An incubator's cabinet front carries a 130 °C chamber and a 20 kg magnetically sealed door (80 N sideways per hinge) and admits cooling air; 800 a year. From the chamber's axis (x, z) and front face (y), a 517 x 613 mm liner passes through, tapped M4 at (±227, ±342), (±275, ±342) and (±284, ±45), M8 at (-252, -319); the base starts at z -497, and the 648 mm hood, topped at z 385, drops 8 mm on studs (neck 4, head 7) at (±313.5, -315 and 245), y 80. Hinge braces need M5 at x ±280, y 18 and 42, M4 at y 30, z 317, and 14 mm cable ways at x ±302, y 30; hoses need 16 mm grommet holes at (±172 and ±290, -453), the valance a stud at (-308, -415), the sensor bay a 260 x 76 mm way at z -437, with a hatch on 4.2 mm sheet screws at x ±140.

The door's magnets hold on this face, so it has to be a magnetic metal. I use 1.5 mm DC01 steel, laser-cut, bent and powder-coated.

- **Opening:** 520 x 616 mm leaves 1.5 mm all round the liner, so hot metal doesn't touch the painted front. Holes of 4.5 mm pass its M4 screws.
- **Returns:** the sides and top fold back 80 mm. That gives the hinge braces a wall to screw to from above and from the side.
- **Hood:** the sides end in 18 mm lips, which turn inward at the back and carry four keyholes. Holes of 7.5 mm pass the 7 mm stud heads, and 4.6 mm slots hold the 4 mm necks once the hood has dropped 8 mm.
- **Reliefs:** cuts 1.5 mm wide and 3 mm deep free both ends of each side lip from the wall, so the bends don't tear the sheet.
- **Air:** each side has 25 slots of 11 x 3.5 mm near the top.

Both top corners are drilled alike.

CAD program (FreeCAD, mm):

```python
"""Front frame."""

import math
import FreeCAD as App
import Part
from FreeCAD import Vector

WIDTH = 648
FLOOR = 18
TOP = 900
MID = 515
T = 1.5
SEAM = 0.3
HALF = WIDTH / 2
FRAME_D = 80
FRAME_LIP = 18
LIP_ZS = (42, 800)
HOOD_DROP = 8
HOOD_STUD_X = 313.5
HOOD_STUD_ZS = (200, 760)
FRAME_VENT, FRAME_VENT_PITCH, FRAME_VENT_AT = (11, 3.5), (17, 6), (18, TOP - 23)
PILOT, CLEAR = 3.2, 4.5  # pilot holes for sheet screws 4.2, clearance holes for M4
BRACE_Y = 30
BRACE_SCREW = 68
BRACE_TAPS, CABLE_WAY, CABLE_HOLE = [(-44, -12), (-44, 12)], (-22, 0), 14  # from the top corner
VALANCE_STUD = (-308, 100)
ROOM_W = 514
ROOM_H = 610
ROOM_R = 32
PIVOT_MID, PIVOT_SCREWS, SCREW_Z, STRIKE_X, STRIKE_Z = 251, (-24, 24), 342, 284, 45
CORNER_SCREWS = [(s * PIVOT_MID + x, z) for s in (-1, 1) for z in (-SCREW_Z, SCREW_Z) for x in PIVOT_SCREWS]
SIDE_SCREWS = [(x, z) for x in (-STRIKE_X, STRIKE_X) for z in (-STRIKE_Z, STRIKE_Z)]
SWITCH_AT = (-252, -319)
HATCH = (260, 76)
HATCH_Z = 78
HATCH_SCREW = 140
FILTER_X = 231
FILTER_Z = 62
FILTER_WAY = 59
FILTER_WAYS = [(s * FILTER_X + x, FILTER_Z) for s in (-1, 1) for x in (-FILTER_WAY, FILTER_WAY)]
X = Vector(1, 0, 0)
Y = Vector(0, 1, 0)
Z = Vector(0, 0, 1)


def block(xs, ys, zs):
    spans = (xs, ys, zs)
    return Part.makeBox(*(abs(b - a) for a, b in spans), Vector(*(min(span) for span in spans)))


def holes(d, spots, axis, depth=6):
    return [Part.makeCylinder(d / 2, 2 * depth, Vector(*spot) - axis * depth, axis) for spot in spots]


def front_holes(d, spots, y=0):
    return holes(d, [(x, y, z) for x, z in spots], Y)


def rounded(points, radii):
    """Face of a square-cornered outline, with a radius at each corner."""
    bends = []
    for i, (point, r) in enumerate(zip(points, radii)):
        back = (points[i - 1] - point).normalize() * r
        ahead = (points[(i + 1) % len(points)] - point).normalize() * r
        bends.append((point + back, point + (back + ahead) * (1 - math.sqrt(0.5)), point + ahead))
    edges = []
    for i, (start, middle, end) in enumerate(bends):
        edges.append(Part.LineSegment(bends[i - 1][2], start).toShape())
        if radii[i]:
            edges.append(Part.Arc(start, middle, end).toShape())
    return Part.Face(Part.Wire(edges))


def plate(size, r, y0, y1, at=(0, 0)):
    a, b = size[0] / 2, size[1] / 2
    points = [Vector(at[0] + x, y0, at[1] + z) for x, z in ((-a, -b), (a, -b), (a, b), (-a, b))]
    return rounded(points, [r] * 4).extrude(Y * (y1 - y0))


def slots(size, spots, along, axis):
    r, reach = size[1] / 2, (size[0] - size[1]) / 2
    side = axis.cross(along) * r
    cutters = []
    for spot in spots:
        middle = Vector(*spot) - axis * 4
        a, b = middle - along * reach, middle + along * reach
        outline = Part.Wire([
            Part.LineSegment(a - side, b - side).toShape(),
            Part.Arc(b - side, b + along * r, b + side).toShape(),
            Part.LineSegment(b + side, a + side).toShape(),
            Part.Arc(a + side, a - along * r, a - side).toShape(),
        ])
        cutters.append(Part.Face(outline).extrude(axis * 8))
    return cutters


def staggered(first, pitch, count, rows):
    return [(first[0] + (k + row % 2 / 2) * pitch[0], first[1] - row * pitch[1]) for row in range(rows) for k in range(count - row % 2)]


def fold(line, t, sweep):
    """Sheet bent square to the left along its outer line, with its thickness to the left, swept along the bends."""
    points = [Vector(*point) for point in line]
    axis = Vector(sweep).normalize()
    left = [axis.cross(b - a).normalize() for a, b in zip(points, points[1:])]
    ways = [left[0], *(a + b for a, b in zip(left, left[1:])), left[-1]]
    other = [point + way * t for point, way in zip(points, ways)]
    bends = len(points) - 2
    radii = [0] + [2 * t] * bends + [0, 0] + [t] * bends + [0]
    return rounded(points + other[::-1], radii).extrude(sweep)


def corner(spots, s):
    return [(s * (HALF + x), BRACE_Y + s * y, TOP - MID) for x, y in spots]


bottom, top = FLOOR - MID, TOP - MID

# front with its side walls, and front with its top wall and lip
sides = fold(
    [(-HALF, FRAME_D, bottom), (-HALF, 0, bottom), (HALF, 0, bottom), (HALF, FRAME_D, bottom)],
    T, Z * (top - 2 * T - bottom))
end = HALF - 2 * T
roof = fold(
    [(end, 0, bottom), (end, 0, top), (end, FRAME_D, top), (end, FRAME_D, top - FRAME_LIP)],
    T, X * (-2 * end))

# walls meet at the top corners with a seam
tabs = []
for s in (-1, 1):
    tabs.append(block((s * (HALF - T), s * HALF), (2 * T, FRAME_D), (top - 2 * T, top)))
    tabs.append(block((s * end, s * (HALF - T - SEAM)), (2 * T, FRAME_D - 2 * T), (top - T, top)))
frame = sides.multiFuse([roof] + tabs)

# side lips
frame = frame.cut(block((-HALF, HALF), (FRAME_D - 2 * T, FRAME_D), (LIP_ZS[0] - T - MID, LIP_ZS[1] + T - MID)))
z = LIP_ZS[0] - MID
frame = frame.multiFuse([
    fold([(s * HALF, FRAME_D / 2, z), (s * HALF, FRAME_D, z), (s * (HALF - FRAME_LIP), FRAME_D, z)][::s],
         T, Z * (LIP_ZS[1] - LIP_ZS[0]))
    for s in (-1, 1)
]).removeSplitter()

cuts = [plate((ROOM_W + 4 * T, ROOM_H + 4 * T), ROOM_R + 2 * T, -1, 3)]
cuts += front_holes(CLEAR, CORNER_SCREWS + SIDE_SCREWS)
cuts += front_holes(8.5, [SWITCH_AT])
cuts += front_holes(4, [(VALANCE_STUD[0], VALANCE_STUD[1] - MID)])
cuts += front_holes(16, [(x, z - MID) for x, z in FILTER_WAYS])
cuts.append(plate(HATCH, 6, -1, 3, (0, HATCH_Z - MID)))  # way into the sensor bay
cuts += front_holes(PILOT, [(x, HATCH_Z - MID) for x in (-HATCH_SCREW, HATCH_SCREW)])
keyholes = [(x, z + HOOD_DROP - MID) for x in (-HOOD_STUD_X, HOOD_STUD_X) for z in HOOD_STUD_ZS]
cuts += front_holes(7.5, keyholes, FRAME_D)
cuts += slots((HOOD_DROP + 4, 4.6), [(x, FRAME_D, z - HOOD_DROP / 2) for x, z in keyholes], Z, Y)
for s in (-1, 1):
    vents = staggered(FRAME_VENT_AT, FRAME_VENT_PITCH, 4, 7)
    cuts += slots(FRAME_VENT, [(s * HALF, y, z - MID) for y, z in vents], Y, X)
    cuts += holes(CLEAR, [(s * HALF, BRACE_Y, TOP - BRACE_SCREW - MID)], X)
    for d, spots in ((5.5, BRACE_TAPS), (CABLE_HOLE, [CABLE_WAY])):
        cuts += holes(d, corner(spots, s), Z)

result = frame.cut(cuts).removeSplitter()
Part.show(result)
```
